A console arm turns by hand on a fixed steel journal, through 140 degrees, a few times a day. Design the bearing between them; nobody will ever oil it.

Zero is the flat top of the fixed base, 122 mm across. The journal rises from it, 70 mm in diameter and bare steel. A groove for a friction pad starts at 69 and must stay free. The arm's hub has a 76 mm bore, and its lower face, up to 122 mm across, is to ride 2 mm above the base.

The arm weighs down with up to 500 N. It also tips the hub with 260 N m when somebody leans on the keyboard, 0.75 m from the axis. A little sag there is acceptable, but the arm must never bind. 40 a year.

Acetal runs dry on steel, and at 40 a year I turn the bush from thick-walled tube. Sleeve and thrust flange are one piece, so nothing can be left out in assembly.

The flange is 2 mm thick and 118 mm across. Sitting square, it carries 500 N at under 0.1 MPa. Tipped, it rests on roughly 60 mm² of its rim, at 500 / 60 = 8 MPa on average, which acetal bears too. The sleeve reaches up to 66, 3 mm short of the pad's groove. That length matters for tipping. With play, the journal touches only the last 7 mm or so at each end, on roughly 200 mm². Each end takes 260,000 / 61 = 4,300 N, so 21 MPa on average and about twice that at the very edge. Acetal yields at about 65 MPa, so it bears this for short spells.

Outside it measures 76.1 mm, a 0.1 mm press in the hub. The bore is turned to 70.4 mm and closes by about the same 0.1 mm, which leaves 0.3 mm of play so the arm can't bind. The cost is sag: 0.3 / 65 x 750 = 3.5 mm at the keyboard, and about 1 mm more while somebody leans on it and each end gives by some 0.04 mm. Both ends are chamfered, one to enter the hub and one to start on the journal.

The part in CadQuery (millimetres):

```python
"""Swivel bush. z = 0 is the fixed base's underside; the base's flat top, the brief's zero, is at z = 50."""

import cadquery as cq

SWIVEL_SEAT = 50
SWIVEL_D, JOURNAL_D, BUSH_D, THRUST_T = 124, 70, 76, 2
BUSH_TOP = 116
BUSH_PLAY, BUSH_PRESS = 0.4, 0.1  # pressed in, the bush keeps 0.3 of play on the bare journal


def lathe(profile):
    """A profile of (diameter, z), revolved about z."""
    return cq.Workplane("XZ").polyline([(d / 2, z) for d, z in profile]).close().revolve(360, (0, 0), (0, 1))


def make_swivel_bush():
    top, inside = SWIVEL_SEAT + THRUST_T, JOURNAL_D + BUSH_PLAY
    return lathe([
        (inside + 1.6, SWIVEL_SEAT),
        (SWIVEL_D - 6, SWIVEL_SEAT),
        (SWIVEL_D - 6, top),
        (BUSH_D + BUSH_PRESS, top),
        (BUSH_D + BUSH_PRESS, BUSH_TOP - 1),
        (BUSH_D - 1, BUSH_TOP),
        (inside, BUSH_TOP),
        (inside, SWIVEL_SEAT + 0.8),
    ])


result = make_swivel_bush()
```
